The part that touches the work on a router's pressure foot: it slides over the sheet round the cutter, and has to ride up the edge of a 25 mm sheet by itself when it comes from the side. The sheet lies on a 6.35 mm spoilboard, which reaches only 12.5 mm past a full sheet all round. Beyond it the foot can sink to the bare deck, 31.35 mm below the top of a 25 mm sheet.

Datum is the flat underside of the foot's sole, 140 mm wide there, with a 104 mm bore 5 mm deep on the cutter's axis. Three magnets, 10 mm across, lie flush in it on a 122 mm circle. They must hold the ring, yet let a hand pull it off to change cutters.

With the foot fully up, the spindle's 42 mm collet nut reaches 30 mm below the datum and mustn't touch the sheet. Springs press with 21 to 68 N. Extraction needs air let in close to the cut. Printed faces mustn't be scratched. We need 100 a year.

Acetal slides well and is kind to printed faces, and the part is round, so I turn it from black hollow bar. It is 33 mm high, which keeps the nut 3 mm off the sheet with the foot fully up.

The outside is a 45° cone 32 mm high, from 84 mm at the face to 148 mm. The deck beside a full sheet sets its height: from there a 25 mm edge can stand 31.35 mm above the face, and it still meets the slope, 0.65 mm under the top, and lifts the foot. A cone 26 mm high and 136 mm across is enough from the spoilboard only; from the deck the edge can stand 5.35 mm over the top of its slope, and it strikes the upright rim. The ring stands out 4 mm past the sole on each side, where nothing is in its way. The face's 52 mm bore clears the nut by 5 mm all round, and the inside follows the cone for the lowest 22 mm, where the wall is about 11 mm thick. Above that the bore runs straight, and the wall grows to 26 mm at the top.

Twelve 16 mm holes square to the cone let air in, about 2,400 mm² in all. A spigot 103.8 mm across and 4 mm high centres the ring in the sole. The magnets need steel to pull on, so three countersunk M4 screws are set flush opposite them. Their threads stop short of the air holes.

The model, in CadQuery:

```python
"""Foot ring."""

import cadquery as cq

PITCH = {3: 0.5, 4: 0.7, 5: 0.8, 6: 1, 8: 1.25, 10: 1.5, 12: 1, 16: 2}
SHOE_ANGLE = 252
SOLE_BORE = 104
RING_H, RING_FACE_D, RING_FACE_BORE, RING_CONE, RING_BORE, RING_SPIGOT = 33, 84, 52, 32, 96, 4  # its 45 degree cone climbs the edge of a 25 mm sheet on the spoilboard, even from the deck
RING_D = RING_FACE_D + 2 * RING_CONE
RING_VENTS, RING_VENT_D, RING_VENT_H = 12, 16, 11  # let air in to carry the chips off
RING_PCD = 122
RING_SCREW_HEAD = 9
RING_THREAD = 8.5


def ring_profile():
    face, bore, spigot = RING_FACE_BORE / 2, RING_BORE / 2, SOLE_BORE / 2 - 0.1
    return [(face, -RING_H), (RING_FACE_D / 2, -RING_H), (RING_D / 2, RING_CONE - RING_H), (RING_D / 2, 0), (spigot, 0), (spigot, RING_SPIGOT - 1), (spigot - 1, RING_SPIGOT), (bore, RING_SPIGOT), (bore, bore - face - RING_H)]


def ring_vent():
    """Its mouth on the cone, with z out of it."""
    mouth = cq.Plane(
        origin=(RING_FACE_D / 2 + RING_VENT_H, 0, RING_VENT_H - RING_H),
        xDir=(0, 1, 0),
        normal=(1, 0, -1),
    )
    return cq.Workplane(mouth).circle(RING_VENT_D / 2).extrude(-RING_VENT_D - 1)


ring = cq.Workplane("XZ").polyline(ring_profile()).close().revolve(360, (0, 0, 0), (0, 1, 0))

vent = ring_vent()
for k in range(RING_VENTS):
    ring = ring.cut(vent.rotate((0, 0, 0), (0, 0, 1), 360 * k / RING_VENTS))

# Blind threads; the tap drill goes three pitches deeper.
ring = (
    ring.copyWorkplane(cq.Workplane("XY"))
    .polarArray(RING_PCD / 2, SHOE_ANGLE, 360, 3)
    .cskHole(4, RING_SCREW_HEAD, 90, RING_THREAD)
    .copyWorkplane(cq.Workplane("XY"))
    .polarArray(RING_PCD / 2, SHOE_ANGLE, 360, 3)
    .hole(4 - PITCH[4], RING_THREAD + 3 * PITCH[4])
)

result = ring
```
